- A battery hatch should be pushed shut with one hand and stay shut. A spring plunger on the lid must find something on the cover's upright rear wall to snap under.
- Datum: the plunger's axis with the lid shut. It is square to the wall.
- Plunger pin: 5 mm across, 8 mm of spring travel. Shut, its tip stands 1 mm off the wall, and the plunger's body begins 8.8 mm off it.
- On its way down the pin swings in: 21.5 mm above the datum its tip is still 3.7 mm off the wall.
- Wall: painted 1.5 mm aluminium 5052, flat from the datum up to 21.5 mm above it, where it starts to bend into the roof.
- Load: 55 N upward on the pin, if the robot is turned over and its battery falls on the lid.
- Outdoors; 200 a year.

The plunger has to be pushed back on the way down and held on the way up. A small strip with one bend does both. It is 2 mm 5052, laser-cut and folded, 20 mm wide, and can be welded to the wall because the alloy is the same.

The upper part is flat on the wall and ends 21.5 mm above the pin's axis. There the pin still passes 1.7 mm outside it. Below, the strip leans out by 25 degrees. The descending pin slides down this ramp and is pushed back about 5 mm, well within its 8 mm travel.

The ramp ends 2.5 mm above the axis, level with the top of the pin, which springs in under it with almost no play. At its foot it stands 6.3 mm off the wall, 2.5 mm short of the plunger's body.

A load of 55 N acts less than 5 mm from the flat's middle: 55 × 5 / 13.3 mm³ = 21 MPa.

CAD program (CadQuery, mm):

```python
"""Hatch catch."""

import math
import cadquery as cq

SHEET = 2
CATCH_W, CATCH_TOP, CATCH_KNEE = 20, 154.5, 146
CATCH_RAMP, CATCH_L = 25, 9.7


def make_hatch_catch():
    """It is welded on the cover's rear wall, at x = 0, and leans out toward -x. Its bend starts at z = 0, which lies 13 mm above the plunger's axis. As the hatch shuts, the plunger rides down its ramp and springs in under it."""
    half = CATCH_W / 2
    top = CATCH_TOP - CATCH_KNEE
    inner, outer = SHEET, 2 * SHEET  # the bend's radii

    def on_bend(radius, angle, leg=0):
        """The point at angle along the bend, and leg further on along its tangent."""
        c, s = math.cos(math.radians(angle)), math.sin(math.radians(angle))
        return -outer + radius * c - leg * s, -radius * s - leg * c

    return (
        cq.Workplane("XZ")
        .moveTo(0, top)
        .lineTo(0, 0)
        .threePointArc(on_bend(outer, CATCH_RAMP / 2), on_bend(outer, CATCH_RAMP))
        .lineTo(*on_bend(outer, CATCH_RAMP, CATCH_L))
        .lineTo(*on_bend(inner, CATCH_RAMP, CATCH_L))
        .lineTo(*on_bend(inner, CATCH_RAMP))
        .threePointArc(on_bend(inner, CATCH_RAMP / 2), (-SHEET, 0))
        .lineTo(-SHEET, top)
        .close()
        .extrude(half, both=True)
    )


result = make_hatch_catch()
```
